- Marks an end position of a breaker's lift. The operator cranks until a pointer on the moving carriage stands at the mark.
- One goes at each end of the 285 mm travel, on the flat, painted front face of a steel upright. The flat is 67 mm wide and starts 9.5 mm from the upright's outer edge.
- The pointer comes in from the inner side. Its tip ends 32.5 mm from the outer edge. Behind the tip it widens to 26 mm within 19 mm.
- The pointer's back passes 1 mm in front of the upright and must not touch the label.
- The mark must show beyond the tip and survive wiping with a cloth.
- Indoors, up to 40 °C. 300 a year.

A pointer passing 1 mm off the upright rules out a thick plate. The label is PET, 0.5 mm thick, which leaves 0.5 mm of air under the pointer. It is cut from sheet and stuck to the paint.

It measures 40 × 18 mm, with 1 mm corner radii, and its middle lies 33 mm from the upright's outer edge, almost under the pointer's tip. The mark is a level line, 34 mm long and 1.2 mm wide. The widening pointer hides the inner half, but some 16 mm stays in view beyond the tip, so the eye can carry the tip straight onto the line.

The line is engraved 0.3 mm deep, so a cloth cannot rub it away. A bare groove would be ivory on ivory, with only its own shadow for contrast, and would hardly show. So it is filled with black paint that holds on PET, and the face is wiped clean before the label is stuck on, so that the paint lies below the cloth's reach. The line lies 3 mm below the label's middle. Both ends of the lift use the same label.

The model, in CadQuery:

```python
"""Position label."""

import cadquery as cq

LABEL_T = 0.5
POSITION_MARK = (-17, 17, -3.6, -2.4)


def plain_plate(width, height, t, radius=1):
    return (
        cq.Workplane("XY")
        .rect(width, height)
        .extrude(t)
        .edges("|Z")
        .fillet(radius)
    )


x0, x1, y0, y1 = POSITION_MARK

result = (
    plain_plate(40, 18, LABEL_T)
    .cut(
        # the line that the pointer is read against, filled with black paint
        cq.Workplane("XY", origin=(0, 0, LABEL_T - 0.3))
        .moveTo((x0 + x1) / 2, (y0 + y1) / 2)
        .rect(x1 - x0, y1 - y0)
        .extrude(0.3)
    )
)
```
